An air cylinder is screwed through the lid of a glue tank and pushes its rod down into it. We need one piece under the lid that locks the cylinder and keeps the tank's air, up to 0.7 MPa, away from the cylinder's own rod seal.

Datum: the lid's lower face, downward positive.

- Cylinder nose: M30 x 1.5, standing out 7.
- Rod: 16 mm, chromed. Drawn in, its full diameter ends at 21.5, and a pressure pad 40 across begins at 23.
- Lid: an O-ring groove faces down, from 33.8 to 40.2 mm across. It needs a flat face to seal on.
- Rod seal: use an O-ring 15.5 x 2.5.

It is tightened with a spanner while the lid lies on the bench. Glue vapour is present. 400 a year. The rod makes a 250 mm stroke and must not be scratched.

One turned nut can do both jobs. I make it from C360 brass, which cuts a clean thread and is softer than the rod's chrome if the two ever touch. The 16.5 mm bore leaves 0.25 mm all round.

At 45 mm across, the upper face covers the lid's groove to beyond its outer edge. It is 21 mm long, so the drawn-in pad stays 2 mm away. The thread is 9.5 mm deep and its core hole 12.5 mm, so the 7 mm nose never bottoms and the gland always seats on the lid.

The rod's O-ring sits from 15 to 18.3 mm below the lid, where even the drawn-in rod has its full diameter. The groove's floor is 20.4 mm across. That leaves 2.2 mm for the 2.5 mm cord, a squeeze of 12%, moderate for a sliding seal.

Two flats, 41 mm apart, on the lower half take the spanner.

CAD program (build123d, mm):

```python
"""Rod gland. Here z points up from its lower end; the lid's lower face, the brief's datum, is at z = 21."""

from build123d import *

G18, G14, UNF78 = 9.73, 13.16, 22.23
PITCH = {3: 0.5, 4: 0.7, 5: 0.8, 6: 1, 8: 1.25, 10: 1.5, 12: 1.25, 30: 1.5, G18: 0.907, G14: 1.337, UNF78: 1.814}
UP = (0, 0, 1)
RIGHT = (1, 0, 0)
BACK = (0, 1, 0)
ON_BASE, HANGING = (Align.CENTER, Align.CENTER, Align.MIN), (Align.CENTER, Align.CENTER, Align.MAX)
CUT = Mode.SUBTRACT


def at(point, way=UP, x=None):
    """A place at the point, with its z along way."""
    return Location(Plane(origin=point, z_dir=way, x_dir=x or (BACK if way[0] else RIGHT)))


def outline(corners):
    """A face through corners (x, y) or (x, y, radius)."""
    points = [c[:2] for c in corners]
    clockwise = sum(a[0] * b[1] - a[1] * b[0] for a, b in zip(points, points[1:] + points[:1])) < 0
    with BuildSketch(mode=Mode.PRIVATE) as sketch:
        Polygon(*(points[::-1] if clockwise else points), align=None)
        for x, y, radius in [c for c in corners if len(c) == 3]:
            fillet(sketch.vertices().sort_by_distance((x, y, 0))[0], radius)
    return sketch.sketch


def slab(x0, x1, y0, y1, z0, z1, mode=Mode.ADD):
    with Locations(((x0 + x1) / 2, (y0 + y1) / 2, (z0 + z1) / 2)):
        Box(abs(x1 - x0), abs(y1 - y0), abs(z1 - z0), mode=mode)


def turned(*profile, mode=Mode.ADD):
    """A half section (radius, z), revolved about z."""
    revolve(Plane.XZ * outline(list(profile)), Axis.Z, mode=mode)


def drill(points, way, d, depth):
    """Holes in the face that looks along way. A hole of a thread's major diameter is tapped through."""
    with Locations(*[at(p, way) for p in points]):
        Cylinder(d / 2, depth, align=HANGING, mode=CUT)


def face_groove(z, inner, outer, depth):
    turned((inner, z), (outer, z), (outer, z - depth), (inner, z - depth), mode=CUT)


def tap_drill(size):
    return round(size - PITCH[size] + 0.01, 1)


ROD_GLAND_D, ROD_GLAND_L, ROD_GLAND_FLATS, ROD_GLAND_BORE = 45, 21, 41, 16.5
ROD_GLAND_THREAD, ROD_GLAND_CORE, ROD_GROOVE = 9.5, 12.5, (10.2, 2.7, 6)  # O-ring 15.5 x 2.5: floor radius, from, to

r, (floor, a, b) = ROD_GLAND_D / 2, ROD_GROOVE
with BuildPart() as gland:
    Cylinder(r, ROD_GLAND_L, align=ON_BASE)
    for d, depth in ((30, ROD_GLAND_THREAD), (tap_drill(30), ROD_GLAND_CORE), (ROD_GLAND_BORE, ROD_GLAND_L)):
        drill([(0, 0, ROD_GLAND_L)], UP, d, depth)
    face_groove(b, ROD_GLAND_BORE / 2, floor, b - a)
    for s in (-1, 1):  # spanner flats
        slab(s * ROD_GLAND_FLATS / 2, s * r, -r, r, 0, ROD_GLAND_L / 2, CUT)

result = gland.part
```
